- The hinged prop behind a floor easel; 20,000 a year.
- Datum: the hinge pin, 3 mm in front of the leg's front face; distances run down the leg.
- Hinge leaf: 50 mm wide, with three 4 × 15 mm wood screws at 19 mm, on centre and 17 mm each side.
- In use the pin is 899 mm above the floor, and the leg stands about 21.4 degrees from upright.
- A tape that stops the swing is held at 697 mm, on centre, by a 3.5 × 13 mm screw.
- Folded, the leg lies against the frame. An M5 bolt end then stands up to 3.5 mm into the plane of its front face, anywhere from 62 to 622 mm, on centre. The leg must not reach past the frame's feet, at 972 mm.
- Load: up to 122 N straight up at the foot.
- Hard indoor floors.

Pin height and angle give a length of 968 mm, which folds 4 mm short of the frame's feet. The width matches the 50 mm hinge, and 16 mm of thickness takes its screws without breaking through.

The foot's load has 122 × sin 21.4° = 45 N across the leg, 271 mm beyond the tape. That is 12 N·m at the tape's screw, or about 6 MPa, so pine strip will do.

A groove 12 mm wide and 4 mm deep clears the bolt's end. It runs 10 mm past the bolt's travel both ways.

A slot, 184 mm long and left empty, passes from side to side with its middle 275 mm down. It is sawn from both edges, and a second, shorter cut widens it to 6 mm. The walls beside it are the leg's thinnest wood, but bending there is at most about half of that at the tape. The foot's ends are rounded to 4 mm.

CAD program (CadQuery, mm):

```python
"""Rear leg. Hangs from the origin, with its front face on x = 0."""

import cadquery as cq

EDGE_R = 2  # eased edges of legs, rails and mast
END_R = 4  # the foot's ends
LOWER_Z, UPPER_Z = 275, 985  # middles of the frame's two rails, up from its feet
RAIL_H = 50
REAR_L, REAR_T = 968, 16
REAR_W = 50
KERF_AT, KERF_W = 275, 4  # sawn slot, left empty: middle from the hinge, width
KERF_CUTS = [(0, 184), (2, 128)]  # how far behind the leg's middle, and length at the edge: a shorter cut widens the slot
KERF_R, KERF_DEPTH = 62.5, 30  # the blade enters from both edges, and leaves ramps at the ends
RELIEF_W, RELIEF_DEPTH, RELIEF_OVER = 12, 4, 10  # a groove takes the end of the tray's bolt when the leg is folded
HINGE_Z = 972
HINGE_T = 1.5
HINGE_HOLE_X = 19
HINGE_HOLE_Y = 17
HINGE_SINK = 7
HINGE_SCREW_D = 4
HINGE_PILOT = 2.5
LEG_SCREW_L = 15
SADDLE_H = 100
TAPE_PILOT = 2.3
TAPE_SCREW_L = 13
MAST_FOOT = LOWER_Z + RAIL_H / 2
TRAY_LOW, TRAY_HIGH = MAST_FOOT + SADDLE_H / 2, UPPER_Z - RAIL_H / 2 - SADDLE_H / 2  # ends of the M5 bolt's travel, up from the frame's feet
SCREW_SEAT = HINGE_T + HINGE_SCREW_D - HINGE_SINK / 2
HINGE_YS = (-HINGE_HOLE_Y, 0, HINGE_HOLE_Y)
KERF_Y = REAR_W / 2 + KERF_R - KERF_DEPTH  # the blade's axis
KERF_CHORD = 2 * (KERF_R**2 - (KERF_R - KERF_DEPTH) ** 2) ** 0.5
RELIEF_Z, RELIEF_L = (TRAY_LOW + TRAY_HIGH) / 2 - HINGE_Z, TRAY_HIGH - TRAY_LOW + 2 * RELIEF_OVER
TAPE_AT = HINGE_Z - LOWER_Z  # the tape's two screws face each other when the leg is folded


def drill(y, z, d, depth, point=0.18):
    """A blind hole with the drill's point, into the work from the front face."""
    return (
        cq.Workplane("XY", origin=(0, y, z))
        .polyline([(0, 0), (0, d / 2), (-depth, d / 2), (-depth - point * d, 0)])
        .close()
        .revolve(360, (0, 0), (1, 0))
    )


side = (
    cq.Workplane("XY", origin=(-REAR_T / 2, 0, -REAR_L / 2))
    .box(REAR_T, 2 * REAR_W, REAR_L)
    .edges("<Z and |Y")
    .fillet(END_R)
)
leg = (
    cq.Workplane("XY", origin=(-REAR_T / 2, 0, -REAR_L / 2))
    .box(REAR_T, REAR_W, REAR_L)
    .edges("|Z")
    .fillet(EDGE_R)
    .intersect(side)
)

for behind, length in KERF_CUTS:
    for y in (-KERF_Y, KERF_Y):
        leg = leg.cut(
            cq.Workplane("YZ", origin=(-REAR_T / 2 - behind, y, -KERF_AT))
            .slot2D(length - KERF_CHORD + 2 * KERF_R, 2 * KERF_R, 90)
            .extrude(KERF_W / 2, both=True)
        )

leg = leg.cut(
    cq.Workplane("YZ", origin=(0, 0, RELIEF_Z))
    .slot2D(RELIEF_L, RELIEF_W, 90)
    .extrude(-RELIEF_DEPTH)
)

for y in HINGE_YS:
    leg = leg.cut(drill(y, -HINGE_HOLE_X, HINGE_PILOT, LEG_SCREW_L - SCREW_SEAT))
leg = leg.cut(drill(0, -TAPE_AT, TAPE_PILOT, TAPE_SCREW_L - 1))

result = leg
```
